- Frame of an electric gripper, indoors; 1,500 a year. Each finger takes 180 N along x at z 146.
- Datum, mm: x along the rail from mid-grip, y from centre, z from the back. Ends: x −82, 90.
- Rail, 14 wide, at z 101: M4 at x ±19, ±49; 4 mm pins at ±34.
- Screw axis z 82.5: 22 mm nuts; 26x8 bearings from |x| 66, the −x one floating 1. Bearing cap at x 75: M3, radius 17, at 45°, 135°, 270°.
- Motor 42 square, axis z 38.3 ±1, face x 75: M3 at y ±15.5, z 12.8, 65.3. Belt beyond.
- Finger tongues, |y| 8–14, sweep |x| 18–59 to z 75.5; their screw heads |x| 10–67 to z 99.
- Covers: M3 at y ±19.5, z 4, 93; at −x also y ±7, z 66.
- Two 5 mm cables, z 6.5.
- Mounting: M6x10, x ±28, z 65, both sides; M8x16 at (−28,16), (28,−16); 5 mm dowels at (−28,−16), (28,16), and x ±40, z 65 on +y.

The motor, the screw and the cables all lie along x, so I put them in an extruded section of 6063-T6. A solid block of 48 x 105 x 172 mm would weigh 2.3 kg before cutting, and 1,500 a year carries the die.

The section has a 43 x 44.5 mm bay for the motor with its tension travel, a 23 mm tunnel for the nuts, a 17 mm cable duct below and two hollows beside the tunnel. The side walls are 2.5 mm beside the motor, and 1.9 at the roots of the shallow grooves outside. Solid metal between bay and tunnel takes the M6 threads and the side dowels.

Milling then adds the belt pocket, 15 mm deep, the bearing seats and two slots on each side of the rail for the tongues. The slots stop 14 mm short of the middle, so a 28 mm web carries the rail there. Above the tunnel 7 mm remains under the rail for its threads. The body is anodised last.

The part in FreeCAD (millimetres):

```python
"""Body."""

import math
import FreeCAD as App
import Part
from FreeCAD import Vector

LEAD_IN = 0.3
SCREW_Z = 82.5
BELT_CENTRES = 44.23  # at which the belt is taut
MOTOR_Z = SCREW_Z - BELT_CENTRES
LEFT, RIGHT = -82, 90
THICK, HEIGHT = 48, 105
FOOT_R = 1
BEVEL_W, BEVEL_H = 5, 8
CHANNEL_W, RAIL_Z = 36, 101
GROOVES, GROOVE_Z, GROOVE_PITCH, GROOVE_W, GROOVE_DEEP = 9, 8.4, 4.4, 2.2, 0.6
LINE_Z, LINE_W, LINE_DEEP = 84, 0.8, 0.3
BAY_W, BAY_LOW, BAY_HIGH, BAY_R = 43, 16, 60.5, 2  # room for the motor, and for its travel as the belt is tensioned
DUCT_W, DUCT_LOW = 17, 3  # cable duct under the motor
TUNNEL_D = 23  # room for the nuts
VOID_W, VOID_LOW, VOID_HIGH = 4.5, 70, 89  # hollows that lighten the extrusion beside the tunnel
POCKET_X, POCKET_R = 75, 3.5  # belt pocket
POCKET_LOW, POCKET_STEP, POCKET_HIGH, POCKET_NECK = 6.5, 90, 98.5, 32
SLOT_W, RECESS_LENGTH, RECESS_LOW = 7, 138, 98  # along both sides of the rail, for the heads of the fixed plates' screws
SLOT_X, SLOT_LENGTH, SLOT_LOW = 38.5, 49, 75  # one for each tongue; the web between them carries the middle of the rail seat
MOUNT_X, MOUNT_Z, MOUNT_DEEP, MOUNT_CORE, MOUNT_SINK = 28, 65, 10, 5, 7.2  # M6 in both broad faces
BACK_Y = 16  # M8 x 16 in the back face
BACK_THREADS = [(-MOUNT_X, BACK_Y), (MOUNT_X, -BACK_Y)]
DATUM_D, DATUM_DEEP, DATUM_SLOT = 5, 5, 7  # hole and slot for ISO 2338 dowels
DATUM_X = 40  # on the far broad face
M3_DEEP = 8.5
CORNER_Y, CORNER_LOW, CORNER_HIGH = 19.5, 4, 93
CORNER_SCREWS = [(s * CORNER_Y, z) for s in (-1, 1) for z in (CORNER_LOW, CORNER_HIGH)]
WEB_SCREWS = [(s * 7, 66) for s in (-1, 1)]
RAIL_SCREWS = [-49, -19, 19, 49]
PIN_X = 34
PIN_D = 4
PIN_DEEP = 4.5
PIN_TIGHT = PIN_D - 0.02
JAW_Y = 11
THREAD_TO = 63
BUSH_L = 3
BEARING_D = 26
BEARING_X = THREAD_TO + BUSH_L
FLOAT = 1  # of the far bearing in its seat
STOPPER_CIRCLE = 17
STOPPER_SCREWS = [(STOPPER_CIRCLE * math.cos(math.radians(a)), STOPPER_CIRCLE * math.sin(math.radians(a))) for a in (45, 135, 270)]
TENSION_Y = 15.5
TENSION_SCREWS = [(s * TENSION_Y, z) for s in (-1, 1) for z in (-25.5, 27)]

X, Y, Z = Vector(1, 0, 0), Vector(0, 1, 0), Vector(0, 0, 1)


def across(face, x):
    """The face set square to the rail: its own x is Y, and its normal points along X."""
    return face.transformed(App.Placement(Vector(x, 0, 0), App.Rotation(Vector(1, 1, 1), 120)).toMatrix())


def rounded(corners):
    """A polygon face from corners given as (x, y, radius)."""
    points = [Vector(x, y, 0) for x, y, r in corners]
    edges, ends = [], []
    for i, (x, y, r) in enumerate(corners):
        p = points[i]
        if r == 0:
            ends.append((p, p))
            continue
        before = (points[i - 1] - p).normalize()
        after = (points[(i + 1) % len(points)] - p).normalize()
        half = before.getAngle(after) / 2
        reach = r / math.tan(half)
        start, end = p + before * reach, p + after * reach
        middle = p + (before + after).normalize() * (r / math.sin(half) - r)
        edges.append(Part.Arc(start, middle, end).toShape())
        ends.append((start, end))
    for i in range(len(ends)):
        edges.append(Part.LineSegment(ends[i - 1][1], ends[i][0]).toShape())
    return Part.Face(Part.Wire(Part.sortEdges(edges)[0]))


def rounded_rectangle(width, low, high, r):
    return rounded([(width / 2, low, r), (width / 2, high, r), (-width / 2, high, r), (-width / 2, low, r)])


def slot(length, width):
    """A slot face along x, centred on the origin."""
    a, r = (length - width) / 2, width / 2
    return Part.Face(Part.Wire([
        Part.LineSegment(Vector(-a, -r, 0), Vector(a, -r, 0)).toShape(),
        Part.Arc(Vector(a, -r, 0), Vector(a + r, 0, 0), Vector(a, r, 0)).toShape(),
        Part.LineSegment(Vector(a, r, 0), Vector(-a, r, 0)).toShape(),
        Part.Arc(Vector(-a, r, 0), Vector(-a - r, 0, 0), Vector(-a, -r, 0)).toShape(),
    ]))


def sunk_hole(radius, sink_radius, depth, point, way):
    """A hole with a 90 degree countersink."""
    sink = Part.makeCone(sink_radius, radius, sink_radius - radius, point, way)
    return Part.makeCylinder(radius, depth, point, way).fuse(sink)


def end_outline():
    """What the body and both side plates share, as (Y, Z)."""
    half = [(THICK / 2, 0, FOOT_R), (THICK / 2, HEIGHT - BEVEL_H, 0), (THICK / 2 - BEVEL_W, HEIGHT, 0.4),
            (CHANNEL_W / 2, HEIGHT, 0.4), (CHANNEL_W / 2, RAIL_Z, 0)]
    return rounded(half + [(-y, z, r) for y, z, r in reversed(half)])


def body_section():
    """The extrusion, as (Y, Z)."""
    vees = [(GROOVE_Z + k * GROOVE_PITCH, GROOVE_W, GROOVE_DEEP) for k in range(GROOVES)] + [(LINE_Z, LINE_W, LINE_DEEP)]
    gaps = []
    for s in (-1, 1):
        for z, width, deep in vees:
            gaps.append(rounded([(s * THICK / 2, z - s * width / 2, 0), (s * THICK / 2, z + s * width / 2, 0), (s * (THICK / 2 - deep), z, 0)]))
    gaps.append(rounded_rectangle(BAY_W, BAY_LOW, BAY_HIGH, BAY_R))
    gaps.append(rounded_rectangle(DUCT_W, DUCT_LOW, DUCT_LOW + BAY_LOW, 0.5))
    gaps.append(Part.Face(Part.Wire(Part.Circle(Vector(0, SCREW_Z, 0), Z, TUNNEL_D / 2).toShape())))
    for s in (-1, 1):
        void = slot(VOID_HIGH - VOID_LOW, VOID_W).rotated(Vector(0, 0, 0), Z, 90)
        gaps.append(void.translated(Vector(s * (BAY_W - VOID_W) / 2, (VOID_LOW + VOID_HIGH) / 2, 0)))
    return end_outline().cut(gaps).Faces[0]


def belt_pocket():
    half = [(BAY_W / 2, POCKET_LOW, POCKET_R), (BAY_W / 2, POCKET_STEP, POCKET_R),
            (POCKET_NECK / 2, POCKET_STEP, 0), (POCKET_NECK / 2, POCKET_HIGH, POCKET_R)]
    return rounded(half + [(-y, z, r) for y, z, r in reversed(half)])


section, pocket = body_section(), belt_pocket()
body = across(section, LEFT).extrude(X * (RIGHT - LEFT))
body = body.cut(across(pocket, POCKET_X).extrude(X * (RIGHT - POCKET_X)))
body = body.cut([slot(RECESS_LENGTH, SLOT_W).translated(Vector(0, y, RAIL_Z)).extrude(Z * (RECESS_LOW - RAIL_Z))
                 for y in (-JAW_Y, JAW_Y)])
body = body.cut([slot(SLOT_LENGTH, SLOT_W).translated(Vector(x, y, RECESS_LOW)).extrude(Z * (SLOT_LOW - RECESS_LOW))
                 for x in (-SLOT_X, SLOT_X) for y in (-JAW_Y, JAW_Y)])

# Bearing seats, H7
body = body.cut(sunk_hole(BEARING_D / 2, BEARING_D / 2 + LEAD_IN, POCKET_X - BEARING_X, Vector(POCKET_X, 0, SCREW_Z), -X))
body = body.cut(sunk_hole(BEARING_D / 2, BEARING_D / 2 + LEAD_IN, -LEFT - BEARING_X + FLOAT, Vector(LEFT, 0, SCREW_Z), X))

# M3 for the side plates, the bearing stopper and the motor plate
screws = [(Vector(LEFT, y, z), X) for y, z in CORNER_SCREWS + WEB_SCREWS]
screws += [(Vector(RIGHT, y, z), -X) for y, z in CORNER_SCREWS]
screws += [(Vector(POCKET_X, y, SCREW_Z + z), -X) for y, z in STOPPER_SCREWS]
screws += [(Vector(POCKET_X, y, MOTOR_Z + z), -X) for y, z in TENSION_SCREWS]
body = body.cut([Part.makeCylinder(3 / 2, M3_DEEP, point, way) for point, way in screws])

# M4 and pin holes under the rail
body = body.cut([Part.makeCylinder(4 / 2, RAIL_Z - SCREW_Z, Vector(x, 0, RAIL_Z), -Z) for x in RAIL_SCREWS])
body = body.cut([sunk_hole(PIN_TIGHT / 2, PIN_D / 2 + LEAD_IN, PIN_DEEP, Vector(x, 0, RAIL_Z), -Z) for x in (-PIN_X, PIN_X)])

# M6 x 10 from both broad faces, on one core hole
body = body.cut([Part.makeCylinder(MOUNT_CORE / 2, THICK, Vector(x, -THICK / 2, MOUNT_Z), Y) for x in (-MOUNT_X, MOUNT_X)])
body = body.cut([sunk_hole(6 / 2, MOUNT_SINK / 2, MOUNT_DEEP, Vector(x, s * THICK / 2, MOUNT_Z), Y * -s)
                 for x in (-MOUNT_X, MOUNT_X) for s in (-1, 1)])

# M8 x 16 in the back face
body = body.cut([Part.makeCylinder(8 / 2, BAY_LOW, Vector(x, y, 0), Z) for x, y in BACK_THREADS])

# Dowel hole and slot in the back face and in the far broad face
body = body.cut([
    Part.makeCylinder(DATUM_D / 2, DATUM_DEEP, Vector(-MOUNT_X, -BACK_Y, 0), Z),
    slot(DATUM_SLOT, DATUM_D).translated(Vector(MOUNT_X, BACK_Y, 0)).extrude(Z * DATUM_DEEP),
])
far_slot = slot(DATUM_SLOT, DATUM_D).rotated(Vector(0, 0, 0), X, 90).translated(Vector(DATUM_X, THICK / 2, MOUNT_Z))
body = body.cut([
    Part.makeCylinder(DATUM_D / 2, DATUM_DEEP, Vector(-DATUM_X, THICK / 2, MOUNT_Z), -Y),
    far_slot.extrude(Y * -DATUM_DEEP),
])

result = body.removeSplitter()
Part.show(result)
```
